This screw drives the piston of a motor burette up and down by 92 mm without turning itself. Heights are from the piston's top face, with the piston at the bottom.

The piston has an M5 hole, 10.5 mm deep, and is unscrewed for cleaning. A driven nut, Tr8 x 2, has its thread between 95.5 and 107.5 mm and stays at that height. At the top a guide shoe, 9 mm high with a 5 mm bore, is held by a 2 mm cross pin 5 mm above its underside. That underside must stay above 128 mm, and the roof leaves you 145 mm in the lowest position.

The screw pushes with 80 N, or 278 N if the motor stalls; the torque is then about 300 N mm. The air near the piston can be damp and slightly acid. One per burette, 2,000 a year.

Damp, acid air rules out plain steel; 303 stainless resists it better and cuts cleanly. The whole piece is turned from 8 mm bar, thread included, and then cross-drilled.

The thread must reach the nut at both ends of travel. With the piston up, the nut stands at 3.5 to 15.5 mm on the spindle, so I thread it from the piston's face. It runs for 129 mm, which puts the shoe's underside 1 mm above its limit.

Below is an M5 stud 9 mm long. A relief of 3.9 mm next to the shoulder lets the piston seat flat, and the shoulder takes the thrust. At the thread's 5.5 mm root 278 N is 12 MPa; even the relief alone would see only 23 MPa.

The upper journal is 4.98 mm across and 12 mm long, and ends at 141 mm. Its cross hole is 1.98 mm, so the pin is a press fit.

The model, in CadQuery:

```python
"""Spindle."""

from math import radians, tan
import cadquery as cq

LIGHT = 0.02
PIN_D = 2
SCREW_D, LEAD, SCREW_ROOT, SCREW_L, END_D, STUD_END, STUD_RELIEF, RELIEF_L, JOURNAL_L = 8, 2, 5.5, 129, 5, 9, 3.9, 2, 12
CROSS_PIN_Z = 5


def rod(d, start, end):
    """An upright round."""
    return cq.Workplane("XY").workplane(offset=start).circle(d / 2).extrude(end - start)


SCREW_FLAT = 0.6


def thread_turn(root, mouth, flat):
    """One turn of a trapezoidal groove, between two diameters."""
    flare = tan(radians(15)) * abs(mouth - root) / 2 + flat / 2
    helix = cq.Workplane(obj=cq.Wire.makeHelix(LEAD, LEAD, SCREW_D / 2))
    return (
        cq.Workplane("XZ")
        .polyline([(root / 2, -flat / 2), (mouth / 2, -flare), (mouth / 2, flare), (root / 2, flat / 2)])
        .close()
        .sweep(helix, isFrenet=True)
    )


turn = thread_turn(SCREW_ROOT, SCREW_D + 0.4, SCREW_FLAT).val()
groove = cq.Workplane("XY").newObject(
    [turn.moved(cq.Location(cq.Vector(0, 0, LEAD * k))) for k in range(-1, SCREW_L // LEAD + 2)]
)
cross_pin = (
    cq.Workplane("YZ", origin=(0, 0, SCREW_L + CROSS_PIN_Z))
    .circle((PIN_D - LIGHT) / 2)
    .extrude(END_D, both=True)
)

spindle = (
    rod(SCREW_D, 0, SCREW_L)
    .rotate((0, 0, 0), (0, 0, 1), 90)
    .cut(groove)
    .union(rod(STUD_RELIEF, -RELIEF_L, 0))
    .union(rod(END_D, -STUD_END, -RELIEF_L))
    .union(rod(END_D - LIGHT, SCREW_L, SCREW_L + JOURNAL_L))
    .cut(cross_pin)
)

result = spindle
```
